- Keeps the tip of a leaf spring on top of a sewing machine's roller bar, should the spring bounce or be slackened.
- The bar's upper end, from its shoulder upward: a neck 5.5 mm in diameter and 3.2 mm high, then an M4 thread 12 mm long.
- The leaf is 2 mm thick and lies on the shoulder, round the neck. Its slot is 6 mm wide and 10 mm long, along the leaf. The tip must be free to tilt.
- A second leaf begins 8 mm from the bar's axis, on top of the first.
- In work the leaf presses down on the shoulder. Upward load on this part: 90 N at most, briefly.
- It is screwed on by hand, and the thread's end must not stay bare, as sewing threads and fingers pass near it.
- Dry, linty air; 400 a year.

An ordinary M4 nut is only 7 mm across; it would leave the ends of the 10 mm slot uncovered and the thread's end bare. The foot of this part is 11.4 mm by 7 mm. Lying along the slot, it covers the slot on all sides and ends 2.3 mm short of the second leaf. But the thread decides at what angle it stops: crosswise it leaves 1.5 mm of the slot open at each end, so what rules out the nut is the bare thread. The leaf is held at any angle, as even the 7 mm reach over both edges of the 6 mm wide slot, and the foot's corners, 6.7 mm from the axis, pass the second leaf with 1.3 mm to spare. It seats on the neck, which leaves 1.2 mm above the leaf for tilting.

The base is 4 mm thick and threaded M4. At 90 N that thread is hardly loaded.

The bar's thread stands 8 mm above the base. I carry the part up round it as a loop, 17.5 mm high, with a window 5.2 mm wide that ends 3 mm above the thread's tip. The loop covers the end and gives the fingers something to turn. Its top is rounded by 5.5 mm.

It is milled from a block of C45, with 2.1 mm corners in the window for the cutter, then tapped in a jig and blackened.

The part in CadQuery (millimetres):

```python
"""Front rest."""

import cadquery as cq

body = (
    cq.Workplane("XY")
    .box(7, 11.4, 17.5, centered=(True, True, False))
    .edges("|X and >Z")
    .fillet(5.5)
)

window = (
    cq.Workplane("XY", origin=(0, 0, 4))
    .box(7, 5.2, 11, centered=(True, True, False))
    .edges("|X")
    .fillet(2.1)
)

hole = cq.Workplane("XY").circle(4 / 2).extrude(6)

result = body.cut(window).cut(hole)
```
